This part holds a wearer's thigh in a leg brace and ties the brace's two side bars together; ten a year are needed, each for a different leg. Measured from the knee axis at the leg's middle, the thigh is 62.5 mm in half width at the knee and widens by 3° a side going up; its depth grows from 156 mm just above the knee to 210 mm at 346 mm up. A 25 mm wide bar lies on each side, held by M5 press-in nuts with 7 mm sleeves at 87, 174 and 261 mm up. The inner bar stands upright, the outer leans 8° forward. Straps end over the bars at 124 and 211 mm up, on like nuts, the inner pair 5 mm ahead of the bar's middle. A bar can bring in 105 N fore and aft at the knee. The leg enters from the front, and everything below 20 mm up belongs to the knee joint.

Each leg differs, so a mould would serve once. I form polypropylene sheet over a model of the thigh, to a nominal 3.5 mm wall, and trim it open along the whole front so that the leg can enter and the shell can spring off the model.

The section is a little squarer than an ellipse. Across a 25 mm bar the side then falls away by only about 0.2 mm, where an ellipse would fall 0.7 mm, so little has to be skimmed for the bars to seat.

Ten 7 mm holes take the nuts, six for the bars and four for the straps. At the knee, 105 N loads the lowest screw with about 140 N. On a wall that forming has thinned to 2.1 mm, and skimming for the bar to 1.9 mm, that is 140 / (7 × 1.9) = 10.5 MPa, which polypropylene bears.

The lower rim stays about 27 mm or more above the knee axis. The inner top rim rises toward the front, to 329 mm before its corner is rounded.

The model, in CadQuery:

```python
"""Thigh shell."""

import math
import cadquery as cq


def sin(degrees):
    return math.sin(math.radians(degrees))


def cos(degrees):
    return math.cos(math.radians(degrees))


def tan(degrees):
    return math.tan(math.radians(degrees))


INNER, OUTER = -1, 1  # the two sides of the leg
WALL = 3.5  # forming leaves it uneven, 2.1 at the thinnest; it is drawn even
THIGH_HALF = 62.5  # the model's half width at the knee
THIGH_TAPER = 3
OUTER_LEAN = 8  # the outer upright leans forward
THIGH_FULL = 2.5  # 2 would be an ellipse
THIGH_ROWS = [(10, -68, 88), (66, -75, 92), (122, -81, 96), (178, -88, 100), (234, -92, 104), (290, -95, 108), (346, -98, 112)]  # z, back, front
THIGH_TRIM = {
    INNER: [(-110, 284, 0), (-90, 291, 100), (-50, 308, 200), (77, 329, 2), (62, 43, 3), (0, 32, 200), (-110, 25, 0)],
    OUTER: [(-110, 284, 0), (-90, 291, 50), (80, 300, 2), (42, 38, 3), (0, 32, 200), (-110, 25, 0)]}
SCREW_PITCH = 87
BAR_SCREWS_Z = [SCREW_PITCH * n for n in (1, 2, 3)]
POST_M5 = (5, 7, 5, 14)  # knurled and pressed in; the sleeve runs on into the bar as a pilot, and ends within it on the thinnest wall
STRAP_SCREW_X = 5
STRAPS = {"Upper": dict(z=211), "Lower": dict(z=124)}
SKIN_Y = THIGH_HALF + WALL / cos(THIGH_TAPER)  # the thigh shell's outside, carried on to the knee


def thigh_seat(side, z, ahead=0):
    """The thigh shell's outside under an upright; the normal points outward."""
    x = ahead + (z * tan(OUTER_LEAN) if side == OUTER else 0)
    return cq.Plane(
        origin=(x, side * (SKIN_Y + z * tan(THIGH_TAPER)), z),
        xDir=(1, 0, 0),
        normal=(0, side * cos(THIGH_TAPER), -sin(THIGH_TAPER)),
    )


def bar_seats(side):
    return [thigh_seat(side, z) for z in BAR_SCREWS_Z]


def strap_seats(side):
    return [thigh_seat(side, strap["z"], STRAP_SCREW_X * (side == INNER)) for strap in STRAPS.values()]


def bulge(angle, full):
    """The radius of a unit superellipse."""
    return (abs(cos(angle)) ** full + abs(sin(angle)) ** full) ** (-1 / full)


def oval(z, back, inner, outer, front, half, full):
    """A section of the leg, widest at x = inner on one side and x = outer on the other."""
    points = []
    for a in range(0, 360, 10):
        mid, r = outer if a < 180 else inner, bulge(a, full)
        points.append(cq.Vector(mid + r * cos(a) * (front - mid if cos(a) > 0 else mid - back), r * sin(a) * half, z))
    edge = cq.Edge.makeSpline(points, periodic=True, parameters=list(range(len(points) + 1)))
    return cq.Wire.assembleEdges([edge])


def thigh_model():
    return cq.Solid.makeLoft(
        [oval(z, back, 0, z * tan(OUTER_LEAN), front, THIGH_HALF + z * tan(THIGH_TAPER), THIGH_FULL) for z, back, front in THIGH_ROWS]
    )


def skin(model):
    return max(model.Faces(), key=lambda face: face.Area())


def outline(corners):
    """A closed outline on XZ, its corners rounded between the sharp first and last."""
    sketch = cq.Workplane("XZ").moveTo(*corners[0][:2])
    for before, corner, after in zip(corners, corners[1:], corners[2:]):
        point, radius = cq.Vector(*corner[:2], 0), corner[2]
        back = (cq.Vector(*before[:2], 0) - point).normalized()
        ahead = (cq.Vector(*after[:2], 0) - point).normalized()
        half = back.getAngle(ahead) / 2
        start = point + back * (radius / math.tan(half))
        middle = point + (back + ahead).normalized() * (radius / math.sin(half) - radius)
        end = point + ahead * (radius / math.tan(half))
        sketch = sketch.lineTo(start.x, start.y).threePointArc((middle.x, middle.y), (end.x, end.y))
    return sketch.lineTo(*corners[-1][:2]).close()


def sheet(model):
    """The formed wall, untrimmed."""
    return cq.Workplane(obj=skin(model).thicken(WALL))


def thigh_holes():
    """They are spotted through the uprights, with both knee holes on one alignment bar."""
    return [seat for side in (INNER, OUTER) for seat in bar_seats(side) + strap_seats(side)]


# the normal of XZ points to the inner side
kept = outline(THIGH_TRIM[INNER]).extrude(100).union(outline(THIGH_TRIM[OUTER]).extrude(-100), clean=False)
formed = sheet(thigh_model()).intersect(kept, clean=False)
for seat in thigh_holes():
    hole = cq.Workplane(seat).workplane(offset=-2.5 * WALL).circle(POST_M5[1] / 2).extrude(5 * WALL)
    formed = formed.cut(hole, clean=False)

result = formed
```
